In a prosthetic knee with a weight-operated brake, this part carries the right side of the joint and passes its load into a moulded shin wall. Positions are from the knee axis, ahead and below; x is from the mid-plane. The wall's flat inner seat is at x = 24.1; it runs from 38.5 mm ahead back to just short of the brake pivot, and down to 65.8 mm below. Ahead of it the wall curves in to about x = 22. The wall has 7 mm holes at (29.5, 4), (20.5, 18.5) and (43, 39.5).

An 8 mm brake pivot sits at (14.7, 3); the arm that rocks on it ends at x = 19.7. The brake anchor's 9 mm stub, at (5.8, 15), reaches x = 21 and brings 2.0 kN. A front stop with its side at x = 17.45 rests here on a 3 mm dowel at (52.5, 13), and a screw with a 7 mm shoulder runs through the wall and this part into it at (43, 39.5). Half of 1,230 N comes down the pivot, and about 2 kN in a step 50 mm off centre. The joint must lift out upward for service. Nothing may stand out past x = 30. 1,000 a year.

High point loads have to end up as low stress in plastic. Steel takes the first: the stub's 2.0 kN on about 9 × 3 mm is 74 MPa, easy for 42CrMo4. A thin blade handles the second. It is 1.8 mm thick, runs down the wall to 65 mm below the axis and is bonded over its whole face, with 0.05 mm for the glue.

Two M6 × 0.75 holes with 7 mm shoulder seats take screws that locate the ear and keep the blade from peeling. Behind the wall's edge the head thickens to 8.2 mm, out to x = 28, and gives the pivot a blind seat 4.6 mm long. The screw that holds the pivot sinks into the outer face.

The seats for stub and dowel are slots open almost straight up, so the joint lifts out once its pivot and the front stop's screws are drawn. A 16 × 8 mm pocket takes weight out of the web. All of it is milled from bar, as a thousand a year doesn't pay for a die.

CAD program (CadQuery, mm):

```python
"""Right ear. Bonded into the carrier with toughened epoxy, so that the wall takes the knee's load over the whole blade; the screws locate it and keep it from peeling."""

import math
import cadquery as cq

KNEE_Y, KNEE_Z = 18, 262
ROCK_REACH, ROCK_DIP = 15, 11.5  # brake pivot: ahead of the knee axis, and degrees below it
BRAKE_TRAVEL = 6.5
HALF = 28  # half the width of chassis and carrier
ROCK = (-ROCK_REACH * math.cos(math.radians(ROCK_DIP)), -ROCK_REACH * math.sin(math.radians(ROCK_DIP)))
AHEAD = 180 + ROCK_DIP
LEAD = 0.4  # lead-in chamfers
PAD_PLAY, END_PLAY = 0.1, 0.1  # at each thrust face, glue line included: of the chassis on the arms, and of the arms in the ears
CLEAR = {2: 2.2, 2.5: 2.7, 3: 3.4, 4: 4.5, 5: 5.5, 6: 6.6}
SUNK = 2.24  # head of a countersunk screw over its thread
CARRIER_TOP = 267
CARRIER_EDGE = [(-8, CARRIER_TOP, 2), (-2.3, 254.9, 6.5), (5.5, 246.8, 7), (6, 222, 100), (12.5, 182, 100), (19.5, 156, 60), (21.3, 83.5, 10), (45, 69.5, 0)]  # the open rear, as (y, z, radius)
CARRIER_BROW = [(-50, 252, 0), (-33, CARRIER_TOP - 0.2, 8)]
SEAT_X = 24.1
LOBE_R, CHEEK_X = 8.3, 20.5
PAD_T = 1.2
JOURNAL_D = 8
ROCK_HALF = 25
ROCK_MOUTH = 6.4
ROCK_SHIFT = HALF - ROCK_HALF - (SUNK * 5 - ROCK_MOUTH) / 2  # the pivot is drawn into the right ear's blind seat; its left screw seats in its mouth
STUB_R = 16.1
STUB_AT = AHEAD + 57.5
STUB_D = 9
STUB_DEPTH = 3.6
WAY_OUT = 79  # their seats are open this way, in degrees up from the rear: the knee lifts out once its pivot and the front stop's screws are drawn
ARM_T = 8
ARM_X = CHEEK_X - PAD_T - PAD_PLAY - ARM_T
TAIL_STEP = -23.5
THRUST_T = 0.5
EAR_X, EAR_FACE = ARM_X + ARM_T + THRUST_T + END_PLAY, SEAT_X - 0.05
WEB_X, WEB_FACE, WEB_FLOOR = 17.6, 21, -11.9  # each ear reaches back to the anchor's stub, and forward to the front stop
BLADE_T, BLADE_FOOT, BLADE_R = 1.8, [(-33.2, -34), (-33.2, -60), (-19, -60)], 5  # and down the carrier's wall, with a blade that is bonded to it
EAR_POCKET = (-31.5, -18.5, 16, 8)  # y, z, long, wide
EAR_SCREWS = [(-29.5, -4), (-20.5, -18.5)]
SHOULDER_D = 7
SHOULDER_SEAT = 1.7
STOP_FRONT = -55.5
STOP_T = 6
STOP_SCREW = (-43, -39.5)
STOP_DOWEL_AT = (STOP_FRONT + STOP_T / 2, -13)
STOP_DOWEL = (3, 10)
X = cq.Vector(1, 0, 0)


def rounded(corners):
    """A side view through corners (y, z, radius)."""
    spots = [cq.Vector(c[0], c[1]) for c in corners]
    bends = []
    for k, spot in enumerate(spots):
        radius = corners[k][2] if len(corners[k]) > 2 else 0
        back, ahead = (spots[k - 1] - spot).normalized(), (spots[(k + 1) % len(spots)] - spot).normalized()
        half = back.getAngle(ahead) / 2
        reach = radius / math.tan(half)
        middle = spot + (back + ahead).normalized() * (radius / math.sin(half) - radius)
        bends.append((radius, spot + back * reach, middle, spot + ahead * reach))
    start = bends[0][3]
    outline = cq.Workplane("YZ").moveTo(start.x, start.y)
    for radius, begin, middle, end in bends[1:] + bends[:1]:
        outline = outline.lineTo(begin.x, begin.y)
        if radius:
            outline = outline.threePointArc(middle, end)
    return outline.close()


def belt(wheels):
    """A side view whose edge runs anticlockwise round circles (y, z, radius); a negative radius is a hollow."""
    runs = []
    for (ax, ay, ar), (bx, by, br) in zip(wheels, wheels[1:] + wheels[:1]):
        way = math.atan2(by - ay, bx - ax) - math.asin((br - ar) / math.hypot(bx - ax, by - ay))
        out = cq.Vector(math.sin(way), -math.cos(way))
        runs.append((cq.Vector(ax, ay) + out * ar, cq.Vector(bx, by) + out * br))
    outline = cq.Workplane("YZ").moveTo(runs[0][0].x, runs[0][0].y)
    for (_, end), (following, _) in zip(runs, runs[1:] + runs[:1]):
        outline = outline.lineTo(end.x, end.y).tangentArcPoint(following, relative=False)
    return outline.close()


def across(outline, x0, x1):
    """Extrudes a side view (y, z) from x0 to x1."""
    return outline.extrude(x1 - x0).translate((x0, 0, 0))


def drilled(at, way, d, depth, point=True):
    at = cq.Vector(*at)
    drill = cq.Workplane(obj=cq.Solid.makeCylinder(d / 2, depth, at, way))
    if point:
        tip = d / 2 / math.tan(math.radians(59))
        drill = drill.union(cq.Workplane(obj=cq.Solid.makeCone(d / 2, 0, tip, at + way * depth, way)))
    return drill


def countersunk(at, way, d):
    return cq.Workplane(obj=cq.Solid.makeCone(d / 2, 0, d / 2, cq.Vector(*at), way))


def polar(r, angle):
    return r * math.cos(math.radians(angle)), r * math.sin(math.radians(angle))


def carrier_side():
    return rounded([*CARRIER_BROW, *CARRIER_EDGE, (CARRIER_EDGE[-1][0], 30), (CARRIER_BROW[0][0], 30)])


def lobe_centre(rock):
    """Where the knee axis lies once the arms have rocked so far."""
    y, z = polar(ROCK_REACH, AHEAD - rock)
    return ROCK[0] - y, ROCK[1] - z


def ear_outline():
    low = lobe_centre(BRAKE_TRAVEL - 1)
    return belt([(*ROCK, 6.2), (-23, 2.6, 2.3), (*EAR_SCREWS[0], 6.5), (*EAR_SCREWS[1], 6.5), (-5.2, -10.5, 1.5), (*low, -LOBE_R - 0.45)])


STUB = polar(STUB_R, STUB_AT)


def web_outline():
    return belt([(*EAR_SCREWS[0], 6.5), (*STOP_DOWEL_AT, 2.8), (STOP_DOWEL_AT[0], STOP_DOWEL_AT[1] - 3, 2.8), (-44.5, -22.5, -4), (*STOP_SCREW, 5.6), (-24, -37, -8), (*STUB, 7.5)])


def arm_room():
    return rounded([(TAIL_STEP - 1, WEB_FLOOR, 3.2), (10, WEB_FLOOR), (10, 20), (TAIL_STEP - 1, 20)])


def ear_web(x0, x1):
    return across(web_outline(), x0, x1).cut(across(arm_room(), x0, x1))


def ear_blade(x0, x1):
    """With the ear's head: all that lies against the carrier's wall."""
    foot = belt([(*EAR_SCREWS[0], 6.5), *((*spot, BLADE_R) for spot in BLADE_FOOT), (EAR_SCREWS[1][0] + 1, EAR_SCREWS[1][1] + 4, BLADE_R)])
    blade = across(ear_outline(), x0, x1).union(across(foot, x0, x1))
    return blade.edges("|X").edges(cq.selectors.NearestToPointSelector(((x0 + x1) / 2, -14.5, -21.5))).fillet(5.2)


def ear_pocket():
    return cq.Workplane("YZ").center(*EAR_POCKET[:2]).slot2D(*EAR_POCKET[2:], 90)


def open_seat(spot, width):
    """A round seat that is open along the knee's way out."""
    y, z = polar(10, WAY_OUT)
    return cq.Workplane("YZ").center(spot[0] + y, spot[1] + z).slot2D(20 + width, width, WAY_OUT)


ear = (
    ear_web(WEB_X, EAR_FACE)
    .union(across(ear_outline(), EAR_X, HALF))
    .cut(across(carrier_side(), EAR_FACE, HALF).translate((0, 0.3 - KNEE_Y, 0.15 - KNEE_Z)))  # the carrier's wall lies in this step
    .cut(ear_web(WEB_FACE, EAR_FACE).cut(ear_blade(WEB_FACE, EAR_FACE)))
    .union(ear_blade(EAR_FACE - BLADE_T, EAR_FACE))
    .cut(across(ear_pocket(), WEB_X, EAR_FACE - BLADE_T))
    .cut(drilled((WEB_X, *ROCK), X, JOURNAL_D, ROCK_HALF - ROCK_SHIFT - WEB_X, point=False))
    .cut(countersunk((EAR_X, *ROCK), X, JOURNAL_D + 2 * LEAD))
    .cut(drilled((HALF, *ROCK), -X, CLEAR[5], 5))
    .cut(countersunk((HALF, *ROCK), -X, SUNK * 5))
    .cut(across(open_seat(STUB, STUB_D), WEB_X, WEB_X + STUB_DEPTH))
    .cut(across(open_seat(STOP_DOWEL_AT, STOP_DOWEL[0] + 0.1), WEB_X, WEB_FACE))
    .cut(drilled((WEB_X, *STOP_SCREW), X, SHOULDER_D, 5))
)
for spot in EAR_SCREWS:
    ear = ear.cut(drilled((EAR_FACE, *spot), -X, 6, 8))
    ear = ear.cut(drilled((EAR_FACE, *spot), -X, SHOULDER_D, SHOULDER_SEAT, point=False))

result = ear
```
